- Six of these join a drive unit's lower deck to the bearing housing above it, and centre one on the other.
- Datum: the deck's top face, z = 0, on the post's axis. The six axes lie on 43 mm radius.
- Deck: a socket 5 mm wide and 1.5 mm deep, with an M3 screw from below whose tip reaches z = 4.8.
- Housing: underside at z = 8.8, with a 5 mm through hole. An M3 screw comes down through it, its tip at z = 6.8.
- A circuit board passes round the post with a 9 mm hole.
- Load: a walker's step of 1260 N, up to 69 mm off the unit's axis. The worst post sees 880 N of compression or 460 N of tension.
- Needed: 720 a year.

The post has to set height, centre the housing and take screws from both ends, so it is a shouldered bush with a thread.

The body is 8 mm wide and 8.8 mm long between its shoulders. That leaves 0.5 mm all round in the board's hole. With the thread taken out, 43 mm² remain, and 880 N gives 20 MPa, so plain 6061 bar is enough. At 720 a year, a part that comes off a lathe in simple cuts keeps the cost down.

The spigots are 4.96 mm, a close slide in their 5 mm holes. The lower one is 1.3 mm long and stops short of its socket's floor, so the shoulder bears. The upper one is 3 mm long and tapered at its end, so that six of them find the housing together.

One M3 thread runs right through. The upper screw holds over 5 mm, the lower over 6 mm, and their tips stay 2 mm apart.

The part in FreeCAD (millimetres):

```python
"""Tier post."""

import FreeCAD as App
import Part
from FreeCAD import Vector

UP = Vector(0, 0, 1)
ARM_TOP = 45.2
HOUSING_Z = 54
TIER_POST_D = 8
TIER_SPIGOT = 5
TIER_SOCKET = 1.5


def turned(profile):
    points = [Vector(r, 0, z) for r, z in profile]
    face = Part.Face(Part.makePolygon(points + points[:1]))
    return face.revolve(Vector(0, 0, 0), UP, 360)


TIER_GAP, TIER_SPIGOT_R = HOUSING_Z - ARM_TOP, TIER_SPIGOT / 2 - 0.02
TIER_POST = [(0, 0.2 - TIER_SOCKET), (2.2, 0.2 - TIER_SOCKET), (TIER_SPIGOT_R, 0.5 - TIER_SOCKET), (TIER_SPIGOT_R, 0), (TIER_POST_D / 2, 0), (TIER_POST_D / 2, TIER_GAP), (TIER_SPIGOT_R, TIER_GAP),
             (TIER_SPIGOT_R, TIER_GAP + 2.5), (2.1, TIER_GAP + 3), (0, TIER_GAP + 3)]

post = turned(TIER_POST)
z0, z1 = TIER_POST[0][1], TIER_POST[-1][1]
post = post.cut(Part.makeCylinder(3 / 2, z1 - z0, Vector(0, 0, z0)))  # tapped from both ends

result = post
Part.show(result)
```
